The landing gear of our spraying drone is built from 18 mm tube with a 1.5 mm wall. One fitting should make all of its eight T-joints, 800 a year.

In four places a leg ends on a skid that runs on past it. In the other four, a horizontal rail ends on a leg that runs on. The tubes always meet at right angles, with their axes in one plane. The end of the stopping tube is 11 mm from the axis of the running one.

A level landing at 2 g with a full tank sends 235 N down each leg, and twice that if only one skid touches. The skid's axis is 16 mm above the ground, on foam sleeves, and the fitting shouldn't touch down. Fittings are slid along the tubes to their places, and a bent leg must be replaceable in the field. Mud, spray and rinsing water get everywhere.

Since legs have to be exchanged, I bolt the joint and don't weld it. The tee is milled from 6061, tumbled and anodised.

Both bores are 18.2 mm, so an 18 mm tube slides in by hand. The running tube passes through 28 mm of body. The other stands 31 mm deep in a socket, on a floor 11 mm from the running tube's axis. The floor is 1.9 mm thick at its thinnest, but the running tube lies close beneath it. Even 470 N on the leg's end, 78 mm² of metal, is only 6 MPa.

The outside is 24 mm across, which leaves walls of 2.9 mm and keeps the tee 4 mm off the ground under a skid. One M3 bolt crosses each tube, and the two run at right angles to each other. They only keep the tubes from sliding and turning, since the landing load goes through the floor.

The model, in build123d:

```python
"""Tee. One tube runs through it along y, another ends in its socket."""

import math
from build123d import *

LEAD = 0.5
LEG_BORE = 18.2
TEE_D, TEE_L, TEE_TOP, TEE_FLOOR, TEE_BOLT = 24, 28, 42, 11, 30
CLEAR = {3: 3.4, 4: 4.5, 5: 5.5}
X, Y, Z = Vector(1, 0, 0), Vector(0, 1, 0), Vector(0, 0, 1)
UP = (Align.CENTER, Align.CENTER, Align.MIN)
CUT = Mode.SUBTRACT


def polar(r, angle):
    return r * math.cos(math.radians(angle)), r * math.sin(math.radians(angle))


def peg(at, way, d, length, mode=Mode.ADD):
    with Locations(Plane(at, z_dir=way)):
        Cylinder(d / 2, length, align=UP, mode=mode)


def drill(at, way, d, depth, lead=0):
    peg(at, way, d, depth, CUT)
    if lead:
        with Locations(Plane(at, z_dir=way)):
            Cone(d / 2 + lead, d / 2, lead, align=UP, mode=CUT)


def through(at, way, d, length):
    drill(Vector(at) - way * length / 2, way, d, length)


def eye_profile(centre, r, before, points, after):
    """A side view that runs round an eye, from the angle "after" anticlockwise to "before", and on through points."""
    on_eye = [Vector(centre) + polar(r, a) for a in (after, (after + before) / 2, before)]
    with BuildSketch(Plane.XZ) as flat:
        with BuildLine():
            ThreePointArc(*on_eye)
            Polyline(on_eye[-1], *points, on_eye[0])
        make_face()
    return flat.sketch


r = TEE_D / 2
with BuildPart() as part:
    extrude(eye_profile((0, 0), r, 360, [(r, r), (-r, r)], 180), TEE_L / 2, both=True)
    peg((0, 0, r), Z, TEE_D, TEE_TOP - r)
    through((0, 0, 0), Y, LEG_BORE, TEE_L)
    drill((0, 0, TEE_TOP), -Z, LEG_BORE, TEE_TOP - TEE_FLOOR, LEAD)
    through((0, 0, 0), X, CLEAR[3], TEE_D + 2)
    through((0, 0, TEE_BOLT), Y, CLEAR[3], TEE_D + 2)

result = part.part
```
